Background: a hand-worked valve gearbox, hosed down outdoors, needs its lid. Heights are from the lid's underside, positions from the output axis, with the worm's side as minus y.
- It lands on a gasket on the housing's rim: a drum of radius 45 with a flat back at y = 41, and a box 66 mm wide out to y = -70.
- Four M4 screws at (±27, -63.5) and (±32.5, 34). Two 5 mm dowels at (28.5, -37) and (-22.5, 34.5) stand 7 mm into it.
- The output hub, 34 mm in diameter, turns in it and rises to 12.5 mm, with an O-ring at 5.5 mm. It pushes sideways with up to 6 kN. Its 39 mm collar turns just below.
- The worm's thread, at y = -49, reaches 0.6 mm above the underside.
- A 55 mm pointer cap turns on the hub; the opening must be readable to 10 degrees.
- Space for a rating plate.
- 4,000 a year.

A thin lid with bosses, a scale and a hollow underside is natural work for die casting, and 4,000 a year keeps a die busy. I use A380 with 3.5 mm walls and at least 2 degrees of draft, powder coated.

The lid is 10 mm high and hollow beneath, which clears the worm's thread. A raised dial of 66 mm diameter adds 2 mm, so the hub's bore is 12 mm long. The boss round it leaves 4 mm of metal. The bore is machined to 34 mm, with a 30 degree lead-in below so that the O-ring enters uncut.

The 6 kN goes into the housing through the dowels, whose holes are 7.5 mm deep and blind. The screws only hold the lid down.

Ticks every 10 degrees are sunk 0.5 mm into the dial just outside the pointer cap, with bold ones at the quarter points. A sunk field of 36 by 26 mm over the worm takes the plate.

The model, in FreeCAD:

```python
"""Gear cover."""

import FreeCAD as App
import Part
from FreeCAD import Vector
from math import acos, atan2, cos, degrees, radians, sin, sqrt, tan

PLAY = 0.05
LEAD_IN = 1
LEAD_IN_R = LEAD_IN * tan(radians(30))
JOURNAL_D = 34
CASE_R, CASE_BACK, SIDE_ANGLE, BACK_R, CASE_FRONT, FRONT_X, FRONT_R = 45, 41, 8, 6.5, -70, 33, 4
WALL = 3.5
DIE_DRAFT = 2
DIE_STOCK = 0.5
BEARING_R = 21
COVER_H = 10
DIAL_R = 33
DIAL_H = 2
SCREW_BOSS_R = 5.5
TICK_STEP, PLATE_W, PLATE_L, PLATE_Y = 10, 36, 26, -53
COVER_SCREWS = [(side * x, y) for x, y in ((27, -63.5), (32.5, 34)) for side in (1, -1)]
DOWELS = [(28.5, -37), (-22.5, 34.5)]  # they carry the upper journal's load
DOWEL_D = 5
DOWEL_DEPTH = 7.5
INDICATOR_R = 27.5
Z = Vector(0, 0, 1)


def rod(d, z0, z1):
    return Part.makeCylinder(d / 2, abs(z1 - z0), Vector(0, 0, min(z0, z1)))


def drilled(d, depth):
    """A blind hole from z = 0 up, with the point of a 140 degree drill."""
    point = Part.makeCone(d / 2, 0, d / 2 * tan(radians(20)), Vector(0, 0, depth))
    return rod(d, 0, depth).fuse(point)


def lead_in(d):
    """The chamfer at the mouth of a bore that runs from z = 0 up."""
    return Part.makeCone(d / 2 + LEAD_IN_R, d / 2 - LEAD_IN_R, 2 * LEAD_IN)


def outline(arcs, z):
    """A closed wire of (x, y, radius, start angle, end angle) arcs, joined by straight lines."""
    points = [
        [Vector(x + r * cos(radians(a)), y + r * sin(radians(a)), z) for a in (a0, (a0 + a1) / 2, a1)]
        for x, y, r, a0, a1 in arcs
    ]
    edges = []
    for i, (start, middle, end) in enumerate(points):
        edges.append(Part.Arc(start, middle, end).toShape())
        following = points[(i + 1) % len(points)][0]
        if (following - end).Length > 1e-6:
            edges.append(Part.LineSegment(end, following).toShape())
    return Part.Wire(edges)


def case_plan(inset=0, z=0):
    """The gearbox's outline at the seam: the drum and its square back, and the worm's box."""
    r = CASE_R - inset
    back_r = BACK_R - inset
    back_y = CASE_BACK - inset - back_r
    back_x = (r - back_r - back_y * sin(radians(SIDE_ANGLE))) / cos(radians(SIDE_ANGLE))
    neck_r = 2 + inset  # between the drum and the box
    neck_x = FRONT_X - inset + neck_r
    neck_y = -sqrt((r + neck_r) ** 2 - neck_x ** 2)
    neck_angle = degrees(acos(neck_x / (r + neck_r)))
    front_r = max(FRONT_R - inset, 1.5)
    front_x = FRONT_X - inset - front_r
    front_y = CASE_FRONT + inset + front_r
    return outline([
        (0, 0, r, -neck_angle, SIDE_ANGLE),
        (back_x, back_y, back_r, SIDE_ANGLE, 90),
        (-back_x, back_y, back_r, 90, 180 - SIDE_ANGLE),
        (0, 0, r, 180 - SIDE_ANGLE, 180 + neck_angle),
        (-neck_x, neck_y, neck_r, neck_angle, 0),
        (-front_x, front_y, front_r, 180, 270),
        (front_x, front_y, front_r, 270, 360),
        (neck_x, neck_y, neck_r, 180, 180 - neck_angle),
    ], z)


def disc(r, x, y):
    """A round face whose seam points away from the z axis."""
    centre = Vector(x, y, 0)
    circle = Part.makeCircle(r, centre)
    circle.rotate(centre, Z, degrees(atan2(y, x)))
    return Part.Face(Part.Wire([circle]))


def cover_opening(inset=0, z=0):
    """Inside the cover's rim, clear of the bosses for screws and dowels."""
    bosses = [disc(SCREW_BOSS_R + 2, x, y) for x, y in COVER_SCREWS]
    bosses += [disc(DOWEL_D / 2 + 3.2 + 2, x, y) for x, y in DOWELS]
    opening = Part.Face(case_plan(WALL + 2)).cut(bosses).Faces[0]
    return opening.makeOffset2D(2 - inset).Wires[0].translated(Vector(0, 0, z))


def tick(length, width, angle):
    """A mark of the scale, sunk 0.5 into the dial with sides at 20 degrees."""
    wires = []
    for depth in (0, 0.5):
        inset = depth * tan(radians(20))
        x, y, z = length / 2 - inset, width / 2 - inset, COVER_H + DIAL_H - depth
        middle = INDICATOR_R + 2.2
        corners = [(middle - x, -y, z), (middle + x, -y, z), (middle + x, y, z), (middle - x, y, z)]
        wires.append(Part.makePolygon([Vector(*p) for p in corners + corners[:1]]))
    return Part.makeLoft(wires, True, True).rotated(Vector(0, 0, 0), Z, angle)


def plate_field():
    """The sunk field for the rating plate."""
    wires = []
    for depth in (0, 0.5):
        r = 1.5 - depth * tan(radians(20))
        x, y = PLATE_W / 2 - 1.5, PLATE_L / 2 - 1.5
        wires.append(outline([
            (x, PLATE_Y + y, r, 0, 90),
            (-x, PLATE_Y + y, r, 90, 180),
            (-x, PLATE_Y - y, r, 180, 270),
            (x, PLATE_Y - y, r, 270, 360),
        ], COVER_H - depth))
    return Part.makeLoft(wires, True, True)


def cover_casting():
    ceiling = COVER_H - WALL
    narrowing = (ceiling + DIE_STOCK) * tan(radians(2 * DIE_DRAFT))
    hollow = Part.makeLoft([cover_opening(0, -DIE_STOCK), cover_opening(narrowing, ceiling)], True, True)
    hollow = hollow.cut(Part.makeCone(BEARING_R, BEARING_R + 0.6, COVER_H + 1, Vector(0, 0, -1)))
    hollow = hollow.makeFillet(1, [e for e in hollow.Edges if e.CenterOfMass.z > ceiling - 0.01])

    narrowing = (COVER_H + DIE_STOCK) * tan(radians(DIE_DRAFT))
    casting = Part.makeLoft([case_plan(0, -DIE_STOCK), case_plan(narrowing, COVER_H)], True, True)
    casting = casting.makeFillet(1.2, [e for e in casting.Edges if e.CenterOfMass.z > COVER_H - 0.01])
    casting = casting.fuse(Part.makeCone(DIAL_R, DIAL_R - 0.5, DIAL_H, Vector(0, 0, COVER_H)))
    dial_foot = [e for e in casting.Edges if isinstance(e.Curve, Part.Circle) and abs(e.Curve.Radius - DIAL_R) < 0.01]
    casting = casting.makeFillet(0.5, dial_foot)
    # the scale, with bold ticks for shut and open
    ticks = [tick(4, 1.8, a) if a % 90 == 0 else tick(3, 1, a) for a in range(0, 360, TICK_STEP)]
    casting = casting.cut(ticks)
    casting = casting.cut(plate_field())
    return casting.cut(hollow)


cover = cover_casting()
cover = cover.cut(rod(200, -1, 0))
cover = cover.cut(rod(JOURNAL_D, -1, COVER_H + DIAL_H + 1))
cover = cover.cut(lead_in(JOURNAL_D))
for x, y in DOWELS:
    cover = cover.cut(drilled(DOWEL_D + PLAY, DOWEL_DEPTH).translated(Vector(x, y, 0)))
for x, y in COVER_SCREWS:
    sink = (9 - 4.5) / 2  # countersunk at 90 degrees
    cover = cover.cut(Part.makeCylinder(4.5 / 2, COVER_H + 2, Vector(x, y, -1)))
    cover = cover.cut(Part.makeCone(4.5 / 2, 9 / 2, sink, Vector(x, y, COVER_H - sink)))

result = cover
Part.show(result)
```
